Design the control-side half of a handheld mains tool's body. The other half meets it in the spindle's plane. Sizes in mm; x runs aft from the nose's shoulder, y from the spindle axis.

Outside half width/depth: 18/17.5 at x 9.5, 26.5/24 at x 86 to 98, 20/18.5 at x 141, tail at 146.5.

It holds:
- nose block 16 x 15.2, to x 15.5
- bearing 16 x 5, from x 17
- air plate 42 (40.6 over flats) x 1.2, from x 42.5, with air leaving just ahead
- motor field 42 (36 over flats) x 26, from x 51
- brush holders, 7 over flats, x 94.5, with 13 caps screwed on through the flanks
- rear bearing cup, silicone, 12.4 squeezed into a 12 seat, x 101
- cord boot neck, 10.5, at the tail

Six 2.9 mm screws enter from the other half at x/±y 25.5/11.5, 83.5/21, 138/14.5. A lock button sits at x 10. A thumb slider at x 108 swings 15° each way about an axis 7 behind the spindle. Its 2 x 4.5 stem passes the wall at x 110 and carries a shutter under the slot and, at x 106.7, a 2.5 ball that clicks in at off.

Outside, a nose cover fills a 1.6 step as far as x 21, and to x 31 within 16.5 of the axis; the outside sizes include it. The lock button's bezel snaps in at x/±y 12.5/8.2. A scale plate lies in a pocket 0.7 deep at x 91.5 to 97.5. A rear trim and panel cover the half from x 116.5 aft, with hooks at x/±y 124.6/14.3, 129.5/7 and 138/0 and 2.2 pegs at 122.8/9.5 and 139/6.

The nose brings 1.75 N·m of bending, and 1.5 N·m of torque when an adapter is screwed on to it. Yearly need: 5,000.

The half has to insulate live parts and hold a motor in line, so it is injection moulded in flame-retardant glass-filled nylon. The wall is 2.2 mm, or 1.8 mm under the nose cover, and the seam is a flat parting face.

Ribs with 0.6° draft cross the inside. Their notches are 0.05 mm tight on the front bearing and the field, so that closing the halves clamps both. But a moulding like this varies and swells with damp by about 0.1 mm across the field, so as drawn some pairs would leave it loose. Before the half is made, both notches, here and in the other half, must be opened to 0.1 mm clear all round and given crush ribs 0.2 mm high. These bite 0.1 mm a side, and still 0.05 mm where the notch comes out 0.1 mm wider. Three ribs hold the nose block and take its bending moment. Their notches are squared like the block, so that the torque cannot turn it, and the last of them also stops it endways. The tall rear ribs have 1.1 mm radii where they meet the wall. Most ribs are drawn too thick: 2.6 mm or more on a 2.2 mm wall, and 4.1 mm where two merge at the front bearing, so the wall will sink over them. They must be thinned or cored to 1.5 mm at the wall before the tool is cut.

Each screw has a 6 mm boss with a 2.5 mm pilot hole. In the model the holes still end 11 mm from the seam, up to 4 mm short of the wall, and the solid ends will sink too; the holes must run on to the wall's inside. A 5 mm spigot on each boss enters the other half. The front pair and a lip 0.9 mm thick and 1.5 mm high along the seam locate it.

The slider runs in a dished recess whose floor follows a 28 mm radius about its axis, so it keeps the same height throughout. The slot's ends stop it at 15°. A well with a floor guides the lock button and ends its stroke.

CAD program (build123d, mm):

```python
"""Front housing."""

import math
from functools import cache
from build123d import *

BODY = [(-4, 12.5, 12.5), (0.5, 14.5, 14.5), (9.5, 18, 17.5), (20, 21.5, 20.5), (31, 23.5, 22), (44, 24.5, 23),
        (62, 25.5, 23.5), (86, 26.5, 24), (98, 26.5, 24), (117, 24.5, 23), (125, 23, 22), (136, 21.5, 20),
        (141, 20, 18.5), (144.3, 16, 15), (146.5, 10, 9.5)]  # x, half width, half depth
WALL = 2.2
COVER = 1.6
DRAFT = 0.6
TALL = 30
TAIL = BODY[-1][0]
RING_T = 2
NECK_D, BLOCK_W, BLOCK_R, BLOCK_END, NOSE_RIBS = 15.2, 16, 4.4, 15.5, (6.5, 10)  # the nose piece's seat in the housing
COVER_SIDE = 21
TONGUE_X = 31
TONGUE_Y = 16.5
BARB_X, BARB_L, BARB_Y, BARB_Z, BARB_H = 5.6, 2.2, 12.7, 10.1, 0.65  # the cover rides over them on its own taper
SIDE_BAND = [(36, 0), (103, 0), (102.5, 8.5), (36.5, 14)]  # x, z
PAD = [(21, 17.7, 16, 21.8, 11.5, 22.6), (43, 19.8, 17.5, 24.5, 12.5, 25.3)]  # x, the crest's y and z, the shoulder's y and z, y at the seam
PAD_SIDE, PAD_HOLLOW = [(22, 0), (42, 0), (41.5, 12), (37, 18), (23, 18)], [(25, 0), (39, 0), (38.5, 14), (25.5, 10)]  # x, z
PAD_RIBS, PAD_RIB_W, PAD_RIB_H = (24, 41.2), 2, 0.6
GRIPS, GRIP_R = [(104.5, 26.5, 1.8), (114, 25, 1.8), (122, 23.5, 1.8), (130, 22, 1.8)], 10  # x, y, radius
CROWN = [(42, 11.5), (90.5, 14)]  # outlines in plan give the +y half
VENT_X, VENT_L, VENT_W, VENT_DEEP = 39.5, 3.5, 22, 3.2
SCOOP_X, SCOOP_W, SCOOP_Z, SCOOP_DEEP, SCOOP_SLOPE = 33.5, 24.4, 22.2, 0.9, 15  # where its bevelled sides meet the crown
DUCT_Y, DUCT_W, DUCT_H = 11.3, 4.6, 13  # air and leads pass the rear bearing's rib
SCREWS = [(x, side * y) for x, y in ((25.5, 11.5), (83.5, 21), (138, 14.5)) for side in (1, -1)]
LIP_X = 33
LIP_IN = 1.25
LIP_T = 0.9
LIP_H = 1.5
BOSS_D = 6
PILOT_D = 2.5
SPIGOT_D = 5
SPIGOT_H = 1
PEG_D = 2.2
TRIM_PEGS, PANEL_PEGS = [(122.8, 9.5), (122.8, -9.5)], [(139, 6), (139, -6)]
TRIM_HOOKS, PANEL_HOOKS = [(124.6, 14.3, 11.5), (124.6, -14.3, 11.5)], [(129.5, 7, 13.5), (129.5, -7, 13.5), (138, 0, 12.5)]  # x, y, z of the catch
HOOK_W, HOOK_T, HOOK_BARB, CATCH_T = 3, 1.1, 0.8, 1.4
LOCK_X = 10
LOCK_TRAVEL = 2.5
BUTTON = [(-1, 0), (0.8, 2.3)]
BUTTON_R = 3
BUTTON_Z = 12.4
FLANGE_T = 1.2
WELL_W = 1.4
GUIDE_Z = NECK_D / 2
LEG_X = 12.5
LEG_Y = 8.2
LEG_W = 2.4
LEG_BARB = 0.5
LEG_ROOT = BUTTON_Z + FLANGE_T
POCKET_D = 5.2
SLIDER_X = 108
ARC_Z = -7
SWING = 15
DISH_R = 28
DISH_Z = 14.5
DISH_L = 33
DISH_W = 10
DISH_SLOPE = 22
TRACK_R = DISH_R - WALL
SLIDE_PLAY = 0.15
STEM_X = 110
STEM = (2, 4.5)
SHUTTER, SHUTTER_T = [(104.3, 15.7), (114, 15.7), (115, 9), (120.2, 9)], 1.3  # closes the slot at every setting
SHUTTER_R, RAIL_L = TRACK_R - SLIDE_PLAY, 29
BALL_X, BALL_D, BALL_DROP, BALL_POCKET = 106.7, 2.5, 0.55, 2.7  # clicks into a notch at off
BALL_Z = ARC_Z + TRACK_R - BALL_D / 2
SCALE = [(91.5, 14), (97.5, 12)]
SCALE_DEEP = 0.7
GATE_ROOM = 1.2, 3.4  # in the pocket's wall, for the stub of the scale plate's gate
FIELD_X = 51
FIELD_L = 26
FIELD_D = 42
FIELD_FLAT = 36
FRONT_X = 17
FRONT_BEARING = (8, 16, 5)
REAR_X = 101
CUP_SEAT = 12
RIB_T = 2.6
REAR_RIB_T = 3
PINCH = 0.05
FAN_X = 33.5
BAFFLE_X = 42.5
BAFFLE_T = 1.2
BAFFLE_FLAT = 40.6
BRUSH_X = 94.5
HOLDER_D = 10
HOLDER_FLATS, HOLDER_RIB_Y, HOLDER_RIB_T = 7, 15.5, 3
CAP_D = 13
CAP_Y = 19.5
POT_X = 111
BOOT_NECK = 10.5


def stations(inset):
    """Evenly spaced rows of the body, set in from its outside."""
    line = Edge.make_spline([Vector(row) for row in BODY])
    for k in range(33):
        (x, w, h), (along, out, _) = line @ (k / 32), line % (k / 32)
        slope = math.atan2(out, along)
        yield x + inset * math.sin(slope), w - inset * math.cos(slope), h - inset * math.cos(slope)


@cache
def skin(inset):
    """Half of the flowing body, set in from its outside."""
    sections = []
    for x, w, h in stations(inset):
        full = 0.25 + 0.25 * (1 - math.cos(math.pi * min(max(x, 0) / 40, 1)))  # round at the nose, fuller behind
        poles = [(w, 0), (w - 0.02 * h, 0.8 * h), (full * w, 1.2 * h)]
        arc = Edge.make_bezier(*[(x - 0.015 * z, y, z) for y, z in poles + [(-y, z) for y, z in poles[::-1]]])
        sections.append(Wire([arc, Edge.make_line(arc @ 1, arc @ 0)]))
    return Solid.make_loft(sections)


def plan(half, corners=(), grow=0):
    """An outline that is symmetric about the spindle, with its first corners rounded, and grown all round."""
    with BuildSketch() as outline:
        Polygon(*(half + [(x, -y) for x, y in half[::-1] if y])[::-1], align=None)
        for corner, radius in zip(half, corners):
            fillet(outline.vertices().filter_by(lambda v: math.dist((v.X, abs(v.Y)), corner) < 0.01), radius)
        if grow:
            offset(amount=grow)
    return outline.face()


def prism(outline, z=0, top=TALL, taper=0):
    face = outline.face().moved(Pos(0, 0, z))
    return Solid.extrude_taper(face, (0, 0, top - z), taper) if taper else Solid.extrude(face, (0, 0, top - z))


def block(x, y, length, width, z=0, top=TALL, taper=0):
    return prism(Face.make_rect(length, width).moved(Pos(x, y)), z, top, taper)


def post(x, y, d, z=0, top=TALL, taper=0):
    """A round boss, peg or hole that is d across at z."""
    plane, lean = Plane.XY.shift_origin((x, y, 0)).offset(z), (top - z) * math.tan(math.radians(taper))
    return Solid.make_cone(d / 2, d / 2 - lean, top - z, plane) if taper else Solid.make_cylinder(d / 2, top - z, plane)


def rod(d, x0, x1):
    return Solid.make_cylinder(d / 2, x1 - x0, Plane.YZ.offset(x0))


def across(points, width=2 * TALL, y=0):
    """A side view (x, z), drawn across the body."""
    return Solid.extrude(Face(Wire.make_polygon([(x, y - width / 2, z) for x, z in points])), (0, width, 0))


def along(points, x, length):
    """An end view (y, z), drawn along the body to both sides of x."""
    return Solid.extrude(Face(Wire.make_polygon([(x - length / 2, y, z) for y, z in points])), (length, 0, 0))


def mirrored(half):
    return half + [(-y, z) for y, z in half[::-1] if y]


def arc(radius):
    """All that lies within a radius of the axis about which the slider swings."""
    return rod(2 * radius, SLIDER_X - TALL, SLIDER_X + TALL).rotate(Axis.X, -90).moved(Pos(0, 0, ARC_Z))


def swung(y, radius, angle):
    """Where a point of the slider lies (y, z) when that is swung toward +y."""
    sin, cos = math.sin(math.radians(angle)), math.cos(math.radians(angle))
    return y * cos + radius * sin, ARC_Z + radius * cos - y * sin


def grip(x, y, radius, side):
    """A rounded rib on the flank, which fades into the body."""
    return Solid.revolve(Face(Wire.make_circle(radius, Plane((x, side * y, 0)))), 70, Axis((x, side * (y - GRIP_R), 0), (side, 0, 0)))


def pads(side_view, grow=0):
    """The bevelled block on each flank beside the nose, grown outward."""
    sections = []
    for x, crest, top, shoulder, low, seam in PAD:
        outline = Wire.make_polygon([(x, y + grow, z and z + 0.6 * grow) for y, z in ((crest - 0.5, 0), (seam, 0), (shoulder, low), (crest, top))])
        sections.append(Face(outline).fillet_2d(1, outline.vertices().sort_by(Axis.Z)[2:]).outer_wire())
    pad = (Solid.make_loft(sections, ruled=True) & across(side_view)).solid()
    return [pad, pad.mirror(Plane.XZ)]


def nose_zone(grow=0):
    """Where the nose cover lies over the housing."""
    side, tongue = COVER_SIDE + grow, TONGUE_Y + grow
    return prism(plan([(-20, TALL), (side, TALL), (side, tongue + 0.5), (TONGUE_X + grow, tongue)]), taper=-DRAFT)


@cache
def hull(inset):
    """The body, stepped down under the nose cover and cut off at x = 2, behind the ring on the nose."""
    nose = block(0, 0, 2 * (TONGUE_X + inset / 2), 80, taper=-DRAFT) if inset else nose_zone()
    return skin(inset) - (nose - skin(0.8 * inset + COVER)) - block(RING_T + inset - 20, 0, 40, 80)


def dish(grow):
    with BuildSketch() as floor:
        with Locations((SLIDER_X, 0)):
            SlotOverall(DISH_L + grow, DISH_W + grow, rotation=90)
    return prism(floor, DISH_Z - grow, taper=-DISH_SLOPE) - arc(DISH_R - grow)


def scoop():
    """A bevelled ramp that leads down into the vent."""
    with BuildPart() as ramp:
        with BuildSketch(Plane.XY.offset(SCOOP_Z - 4.5)):
            with Locations((SCOOP_X + 4.5, 0)):
                RectangleRounded(8, SCOOP_W - 9, 0.5, align=(Align.MIN, Align.CENTER))
        extrude(amount=7, taper=-45)
        split(bisect_by=Plane.YZ.offset(VENT_X - 1), keep=Keep.BOTTOM)
        add(skin(SCOOP_DEEP).rotate(Axis((SCOOP_X, 0, SCOOP_Z), (0, 1, 0)), SCOOP_SLOPE), mode=Mode.SUBTRACT)
    return ramp.part


def lip(grow, z, top):
    """A band along the seam, broken at the brush caps and the cord boot."""
    with BuildPart() as band:
        with BuildSketch(Plane.XY.offset(z)):
            for inset, mode in ((LIP_IN - grow, Mode.ADD), (LIP_IN + LIP_T + 2 * grow, Mode.SUBTRACT)):
                with BuildLine():
                    left, right = (Spline([(x, side * w) for x, w, _ in stations(inset)], mode=Mode.PRIVATE) for side in (1, -1))
                    add([left, right])
                    Line(left @ 0, right @ 0)
                    Line(left @ 1, right @ 1)
                make_face(mode=mode)
        extrude(amount=top - z, dir=(0, 0, 1))
        add([block(0, 0, 2 * (LIP_X - grow), 80, -5), block(BRUSH_X, 0, CAP_D + 0.8 - 12 * grow, 80, -5),
             block(TAIL, 0, 10, BOOT_NECK + 0.4 - 12 * grow, -5)], mode=Mode.SUBTRACT)
    return band.part


def webs():
    """They tie the middle bosses to the wall."""
    return [block(x, math.copysign(abs(y) + BOSS_D / 2, y), 3.5, 3, taper=-DRAFT) for x, y in SCREWS[2:4]]


def well(grow, z, taper=-DRAFT):
    """The lock button's rounded triangle, grown, where it stands in the nose."""
    return prism(plan(BUTTON, grow=BUTTON_R + grow), z, taper=taper).moved(Pos(LOCK_X, 0))


def field_outline(grow, x0, x1):
    return rod(FIELD_D + 2 * grow, x0, x1) & block((x0 + x1) / 2, 0, 99, 99, -FIELD_FLAT / 2 - grow, FIELD_FLAT / 2 + grow)


def baffle_outline(grow):
    """The air guide's rim; its flats key it in the housing's groove."""
    return rod(FIELD_D + 2 * grow, BAFFLE_X - grow, BAFFLE_X + BAFFLE_T + grow) & block(BAFFLE_X, 0, 99, 99, -BAFFLE_FLAT / 2 - grow, BAFFLE_FLAT / 2 + grow)


def nose_block(x0, x1):
    """The rounded square that takes the adapter's torque into the housing."""
    with BuildPart() as square:
        with BuildSketch(Plane.YZ.offset(x0)) as section:
            Polygon(*[(y * (BLOCK_W / 2 - 0.15 * abs(z)), z * NECK_D / 2) for y, z in ((1, 0), (1, 1), (-1, 1), (-1, 0), (-1, -1), (1, -1))], align=None)
            fillet(section.vertices().filter_by(lambda v: abs(v.Y) > 1), BLOCK_R)
        extrude(amount=x1 - x0)
    return square.part


def cross_hole(d):
    """Through both flanks, in line with the brushes."""
    return Solid.make_cylinder(d / 2, 4 * TALL, Plane((BRUSH_X, -2 * TALL, 0), z_dir=(0, 1, 0)))


@cache
def shell():
    """What both housing halves share, with its open side on z = 0."""
    front_end, field_end = FRONT_X + FRONT_BEARING[2], FIELD_X + FIELD_L
    with BuildPart() as ribs:
        add([block(x, 0, RIB_T, 60, taper=-DRAFT) for x in (FRONT_X, front_end, FIELD_X, field_end)])
        add([block(BLOCK_END, 0, RIB_T, 60, taper=-DRAFT), *[block(x, 0, 1.6, 60, taper=-DRAFT) for x in NOSE_RIBS]])
        add(block(BAFFLE_X + BAFFLE_T / 2, 0, BAFFLE_T + 2.4, 60, taper=-DRAFT) - block(BAFFLE_X, 0, 10, VENT_W + 2, taper=DRAFT))
        add(block(REAR_X + REAR_RIB_T / 2, 0, REAR_RIB_T - 0.2, 2 * HOLDER_RIB_Y + HOLDER_RIB_T - 0.3, taper=-DRAFT))
        add([block(BRUSH_X + 1, y, 14, HOLDER_RIB_T - 0.3, taper=-DRAFT) for y in (HOLDER_RIB_Y, -HOLDER_RIB_Y)])
        add(hull(WALL / 2), mode=Mode.INTERSECT)
        add([nose_block(0, BLOCK_END), rod(FRONT_BEARING[1] - 2.5, 0, FAN_X), rod(FRONT_BEARING[1] - PINCH, FRONT_X, front_end), baffle_outline(0.1),
             rod(FIELD_D - 3, FAN_X, field_end + 3), field_outline(-PINCH / 2, FIELD_X, field_end), rod(CUP_SEAT, BRUSH_X, POT_X),
             block(BRUSH_X, 0, HOLDER_FLATS + 0.1, 60, 0, HOLDER_D / 2, DRAFT)], mode=Mode.SUBTRACT)
        add([block(REAR_X + REAR_RIB_T / 2, y, REAR_RIB_T + 2, DUCT_W, 0, DUCT_H, DRAFT) for y in (DUCT_Y, -DUCT_Y)], mode=Mode.SUBTRACT)
    with BuildPart() as half:
        add(hull(0))
        add(skin(-0.35) & across(SIDE_BAND))
        add(pads(PAD_SIDE))
        for x in PAD_RIBS:
            add(pads([(x + dx, z) for dx, z in mirrored([(PAD_RIB_W / 2, 0), (PAD_RIB_W / 2 - 0.4, PAD[0][4])])], PAD_RIB_H))
        add([grip(*rib, side) for rib in GRIPS for side in (1, -1)])
        add(skin(-0.35) & prism(plan(CROWN)))
        add(block(BARB_X, BARB_Y - 2, BARB_L, 4, BARB_Z - 3, BARB_Z) & skin(COVER - BARB_H))
        add(hull(WALL), mode=Mode.SUBTRACT)
        add(pads(PAD_HOLLOW, -WALL - 0.7), mode=Mode.SUBTRACT)
        add(ribs.part)
        ceiling = half.faces().sort_by_distance((BRUSH_X, 0, FIELD_D / 2))[0]
        fillet(ceiling.inner_wires().edges(), WALL / 2)  # where the tall rear ribs meet the wall
        add((block(SCOOP_X + 1.5, 0, 7, VENT_W - 0.6, 15, taper=-DRAFT) & skin(WALL - 0.3)) - skin(VENT_DEEP))  # backs the scoop
        add([scoop(), block(VENT_X, 0, VENT_L, VENT_W, 15, taper=-DRAFT)], mode=Mode.SUBTRACT)
        add([rod(NECK_D, 0, RING_T + 3), rod(BOOT_NECK, TAIL - 5, TAIL + 1)], mode=Mode.SUBTRACT)
        add(cross_hole(CAP_D + 0.4) - block(BRUSH_X, 0, 20, 2 * CAP_Y, -10), mode=Mode.SUBTRACT)
    return half.part


rail_x, apex = SHUTTER[-1][0] + SLIDE_PLAY, BALL_Z - ARC_Z + BALL_DROP + BALL_D / math.sqrt(2)
window = HOOK_T + HOOK_BARB + 0.2
with BuildPart() as rail:  # guides the shutter's rear edge and backs it against the switch
    add(block(rail_x, 0, 2.4, RAIL_L, taper=-DRAFT))
    add([arc(SHUTTER_R - SHUTTER_T), arc(TRACK_R) & block(rail_x - 5, 0, 10, 60)], mode=Mode.SUBTRACT)
with BuildPart() as inside:
    add([*[post(x, y, BOSS_D, taper=-DRAFT) for x, y in SCREWS], *webs()])
    add([well(WELL_W + 1.4, GUIDE_Z), block(LEG_X, 0, LEG_W + 2, 2 * LEG_Y + 3.2, GUIDE_Z, taper=-DRAFT)])
    add([dish(WALL), rail.part])
    add([block(x - CATCH_T / 2 - 0.1, y, CATCH_T, HOOK_W + 1, z, taper=-DRAFT) for x, y, z in TRIM_HOOKS + PANEL_HOOKS])
    add(hull(WALL / 2), mode=Mode.INTERSECT)
    add([post(x, y, SPIGOT_D, -SPIGOT_H, 0) for x, y in SCREWS])
with BuildPart() as housing:
    add(shell())
    add([inside.part, lip(0, -LIP_H, 0.3)])
    add([post(x, y, PILOT_D, -SPIGOT_H, 11, DRAFT) for x, y in SCREWS], mode=Mode.SUBTRACT)
    add([well(WELL_W, BUTTON_Z - LOCK_TRAVEL), post(LOCK_X, 0, POCKET_D)], mode=Mode.SUBTRACT)
    add([block(LEG_X, side * (LEG_Y - 1.4), LEG_W + 0.3, 2.9, GUIDE_Z - 1, taper=-DRAFT) for side in (1, -1)], mode=Mode.SUBTRACT)
    add(block(LEG_X, 0, LEG_W + 0.7, 2 * (LEG_Y + LEG_BARB), LEG_ROOT - 0.1, taper=-DRAFT), mode=Mode.SUBTRACT)
    add([dish(0), along(mirrored([swung(STEM[1] / 2, r, SWING) for r in (TRACK_R - 2, DISH_R + 4)]), STEM_X, STEM[0] + 0.5)], mode=Mode.SUBTRACT)
    add(along([swung(y, apex - abs(y), SWING) for y in (-2, 0, 2)], BALL_X, BALL_POCKET), mode=Mode.SUBTRACT)  # the notch at off
    add(prism(plan(SCALE, grow=0.1)) + block(SCALE[0][0], 0, *GATE_ROOM) - skin(SCALE_DEEP), mode=Mode.SUBTRACT)
    add([post(x, y, PEG_D + 0.1, 15) for x, y in TRIM_PEGS + PANEL_PEGS], mode=Mode.SUBTRACT)
    add([block(x - 0.12 + window / 2, y, window, HOOK_W + 0.6, z - 1, taper=DRAFT) for x, y, z in TRIM_HOOKS + PANEL_HOOKS], mode=Mode.SUBTRACT)

result = housing.part
```
